Please design the fork of a universal joint for the legs of a motion platform. Two forks, turned 90° to each other, hold one cross; a machine has 24 forks, so 120 a year.

Datum: the cross's centre. The journals lie on X and run in needle cups, 47 mm outside and 24 mm long, pressed in with their open ends 42 mm from the centre. A 1.75 mm circlip to DIN 472 backs each cup.

The fork seats 103 mm behind the centre, in a recess 160 mm across and 3 mm deep, with M10 threads at ±48, ±48 mm. A bellows round the joint leaves 212 mm clear.

The joint must bend 50° without the forks touching. The leg's force peaks at 51 kN. At up to 47° of bend, part of it acts along X, outward on one side of the fork only. Mass counts, as 18 of the 24 ride on moving parts.

The load along the cross decides this part. At 47° it is 51 × sin 47° = 37 kN on one ear.

Each ear is 30 mm thick, from 42 to 72 mm out, which holds the 24 mm cup, its circlip groove and a shoulder of metal beyond. It is 68 mm wide, round over the bore at R34. The flange's face is 83 mm below the bore and the root radius is 10 mm, so the plain ear ends 73 mm down. There it sees about 290 MPa. That is over the yield of 6061, near 275 MPa, so I take 7075-T6, near 400 MPa in bar this thick, and not a thicker, heavier ear.

The ears' edges are rounded at R8 to clear the facing fork. The flange is 20 mm thick; the screws' heads are sunk through the root radius onto its face.

The flange is turned, the ears are milled standing, and both bores are cut in line from one side so that the cups run true.

The part in CadQuery (millimetres):

```python
"""Yoke. The bores lie on X, through the origin."""

import cadquery as cq

FIT = 0.1  # off a pilot's diameter
PRESS = 0.04  # off the diameter of a needle cup's bore, for the press fit
BREAK = 1  # lead-in chamfers
CLEAR = {4: 4.5, 5: 5.5, 6: 6.6, 8: 9, 10: 11, 12: 13.5}
SINK = {6: 11, 8: 15, 10: 18, 12: 20}
YOKE_D, YOKE_HOLE, YOKE_T, YOKE_BACK = 160, 56, 20, 103
EAR_IN, EAR_OUT, EAR_R = 42, 72, 34
EAR_CORNER, EAR_ROOT = 8, 10  # round corners let a joint bend 59 degrees; the root bears the thrust along the cross
YOKE_BOLTS = [(x, y) for x in (48, -48) for y in (48, -48)]
CUP_D = 47
CUP_L = 24
CUP_CLIP = (49.5, 1.75, 1.85)  # DIN 472 47: groove, ring and groove width
CUP_BACK, CUP_SEAT = EAR_IN + CUP_L, CUP_D - PRESS

YOKE_TURNED = (
    cq.Workplane("XY", origin=(0, 0, -YOKE_BACK))
    .circle((YOKE_D - FIT) / 2)
    .circle(YOKE_HOLE / 2)
    .extrude(YOKE_BACK + EAR_R)
    .faces("<Z")
    .edges()
    .chamfer(BREAK)
)
EAR_BORE = (
    cq.Workplane("XY")
    .polyline([
        (0, 0),
        (0, CUP_SEAT / 2),
        (CUP_BACK, CUP_SEAT / 2),
        (CUP_BACK, CUP_CLIP[0] / 2),
        (CUP_BACK + CUP_CLIP[2], CUP_CLIP[0] / 2),
        (CUP_BACK + CUP_CLIP[2], CUP_SEAT / 2),
        (EAR_OUT - 0.5, CUP_SEAT / 2),
        (EAR_OUT, (CUP_SEAT + 1) / 2),
        (EAR_OUT, 0),
    ])
    .close()
    .revolve(360, (0, 0, 0), (1, 0, 0))
)

face = -YOKE_BACK + YOKE_T
ears = (
    cq.Workplane("XY", origin=(0, 0, face))
    .rarray(EAR_IN + EAR_OUT, 1, 2, 1)
    .rect(EAR_OUT - EAR_IN, 2 * EAR_R)
    .extrude(EAR_R - face)
    .edges("|Z")
    .fillet(EAR_CORNER)
)
ear_round = (
    cq.Workplane("YZ")
    .center(0, EAR_R)
    .rect(3 * EAR_R, 2 * EAR_R)
    .extrude(YOKE_D, both=True)
    .cut(cq.Workplane("YZ").circle(EAR_R).extrude(YOKE_D, both=True))
)
ear_roots = cq.selectors.BoxSelector(
    (-YOKE_D / 2, -YOKE_D / 2, face - FIT), (YOKE_D / 2, YOKE_D / 2, face + FIT), boundingbox=True
)

result = (
    cq.Workplane("XY", origin=(0, 0, -YOKE_BACK))
    .circle(YOKE_D)
    .extrude(YOKE_T)
    .union(ears)
    .edges(ear_roots)
    .fillet(EAR_ROOT)
    .intersect(YOKE_TURNED)
    .cut(ear_round)
    .cut(EAR_BORE)
    .cut(EAR_BORE.mirror("YZ"))
    .copyWorkplane(cq.Workplane("XY", origin=(0, 0, face + EAR_ROOT)))
    .pushPoints(YOKE_BOLTS)
    .cboreHole(CLEAR[10], SINK[10], EAR_ROOT)
)
```
